Design the sliding vacuum tube that lifts one rhinestone, 3.0 to 3.2 mm across, and sets it on glue. Its working end at rest is z = 0.

It runs in a brass guide with two bores in line: 3 mm from z = 9 to 14, and 4 mm from there up. The step between them stops it downward. A hollow motor shaft, whose 2.5 mm bore brings the vacuum, ends at z = 32 and must stop it after 4 mm of upward travel. A spring around its top, 3.2 mm inside and 3.8 mm outside, needs 8 mm below the shaft's end.

A 2.5 mm cross pin in the guide at z = 22.5 has its near side 1.52 mm from the axis. It must turn the tube over the whole travel. Vacuum is 0.8 bar, the stone weighs under 1 g, and wet glue is near. We use 1,200 a year, eight in each machine.

Glue has to wipe off, and the tube must slide for years, so it is turned from 303 stainless and passivated.

It is 28 mm long, which leaves exactly 4 mm to the shaft's end. The two guided diameters are 2.97 and 3.97 mm, giving 0.03 mm of play. The thick body runs from z = 14 to 24: its lower step is the stop, and its top carries the spring around a 2.9 mm neck.

A flat 1.5 mm from the axis runs along the whole body. It passes the pin with 0.02 mm to spare and stays beside it through all 4 mm.

The bore is 1.6 mm, drilled from both ends because 28 mm is deep for that size. Its mouth opens to 2.1 mm as a cone, which centres the stone. At 0.8 bar it holds with 0.08 × 3.46 = 0.28 N against 0.01 N of weight. The tip is 2.6 mm, smaller than the stone, to keep off glue.

The part in CadQuery (millimetres):

```python
"""Quill. The conical mouth centres a stone; a pin that lies across the whole flat makes the quill turn with its holder."""

import cadquery as cq

FLOAT = 4
HOLDER_FLOOR = 14
SHAFT_END = 32
QUILL_D = 3
QUILL_BODY_D = 4
QUILL_BODY_L = 10
QUILL_FLAT = 1.5
QUILL_PLAY = 0.03


def turned(profile):
    """Revolves a profile of (diameter, z) about z."""
    return cq.Workplane("XZ").polyline([(d / 2, z) for d, z in profile]).close().revolve(360, (0, 0), (0, 1))


QUILL_PROFILE = [(2.6, 0), (2.6, 3), (QUILL_D - QUILL_PLAY, 4), (QUILL_D - QUILL_PLAY, HOLDER_FLOOR), (QUILL_BODY_D - 0.3, HOLDER_FLOOR), (QUILL_BODY_D - QUILL_PLAY, HOLDER_FLOOR + 0.8),
                 (QUILL_BODY_D - QUILL_PLAY, HOLDER_FLOOR + QUILL_BODY_L), (2.9, HOLDER_FLOOR + QUILL_BODY_L), (2.9, SHAFT_END - FLOAT)]
QUILL_BORE, QUILL_MOUTH = 1.6, 2.1

quill = turned([(QUILL_BORE, (QUILL_MOUTH - QUILL_BORE) / 2), (QUILL_MOUTH, 0), *QUILL_PROFILE, (QUILL_BORE, SHAFT_END - FLOAT)])
flat = cq.Workplane("XY", origin=(0, QUILL_FLAT, HOLDER_FLOOR)).box(
    QUILL_BODY_D, QUILL_BODY_D - QUILL_FLAT, QUILL_BODY_L, centered=(True, False, False))

result = quill.cut(flat)
```
